- Closes the filler of a small water tank in a floor robot, and comes out by hand at every filling.
- The filler is a plain 16 mm hole through a flat roof, 4.3 mm thick there.
- A lid closes 2.8 mm above the roof. To one side there is free room up to 20 mm from the hole's centre.
- A pump draws up to 5 ml a minute out of the tank, and air must replace it.
- The tank is carried by hand and may be tilted for a moment.
- Tap water with a little floor cleaner.
- It should still seal after some years of daily use.

Daily pulling and floor cleaner call for a rubber that keeps its spring, so the plug is pressed in silicone.

Its collar is 16.7 mm across in the 16 mm hole, 0.35 mm of squeeze on each side, and 4.3 mm long, the full depth of the hole. It is hollow, with a wall of about 2 mm, so it folds in as it is pushed home. The lowest millimetre tapers to 15.6 mm to find the hole.

A flange 21 mm across and 1.6 thick stops it on the roof and leaves 1.2 mm under the lid. On one side a tab, 8 mm wide, reaches 19 mm from the centre, for a fingertip. Flat on the roof it would leave no gap to get under, and could only be picked at by its edge. So the tab sits 0.8 mm higher, from 0.8 to 2.4 mm above the roof: a fingernail gets under it and lifts it, and 0.4 mm is left below the lid.

A 1.3 mm hole through the middle lets air in as the pump draws. The price is a few drops if the full tank is tipped over.

The model, in build123d:

```python
"""Tank plug."""

from math import atan2, degrees, hypot
from build123d import *

DRAFT = 0.6


def poly(*points, r=0):
    if sum(a[0] * b[1] - a[1] * b[0] for a, b in zip(points, points[1:] + points[:1])) < 0:
        points = points[::-1]
    with BuildSketch() as s:
        Polygon(*points, align=None)
        if r:
            fillet(s.vertices(), r)
    return s.sketch


def slot(a, b, w):
    with BuildSketch() as s:
        with Locations(((a[0] + b[0]) / 2, (a[1] + b[1]) / 2)):
            SlotCenterToCenter(hypot(b[0] - a[0], b[1] - a[1]), w, rotation=degrees(atan2(b[1] - a[1], b[0] - a[0])))
    return s.sketch


def prism(sketch, z0, z1, draft=None, on=Plane.XY):
    """The sketch drawn from z0 to z1 along the plane's normal. Walls over 3 high lean in on the way."""
    draft = DRAFT * (abs(z1 - z0) > 3.01) if draft is None else draft
    way, solids = Vector(0, 0, 1 if z1 > z0 else -1), []
    for face in sketch.faces():
        solid = Solid.extrude(face.moved(Pos(0, 0, z0)), way * abs(z1 - z0))
        if draft:
            walls = [f for f in solid.faces() if abs(f.normal_at().Z) < 0.5]
            solid = solid.draft(walls, Plane((0, 0, z0), z_dir=way), draft)
        solids.append(solid.moved(on.location))
    return Part(solids)


def pad(sketch, z0, z1, draft=None, on=Plane.XY):
    add(prism(sketch, z0, z1, draft, on))


def spun(profile, a0=0, a1=360, at=(0, 0)):
    """An (r, z) profile revolved about a vertical axis."""
    face = (Plane.XZ * (profile if isinstance(profile, Sketch) else poly(*profile))).faces()[0]
    return Solid.revolve(face.rotate(Axis.Z, a0), a1 - a0, Axis.Z).moved(Pos(*at))


with BuildPart() as p:
    add(spun([(0.65, 0), (6.2, 0), (6.2, -4.3), (7.8, -4.3), (8.35, -3.3), (8.35, 0), (10.5, 0), (10.5, 1.6), (0.65, 1.6)]))
    pad(slot((9, 0), (15, 0), 8), 0.8, 2.4)  # the tab, clear of the roof for a fingernail

result = p.part
```
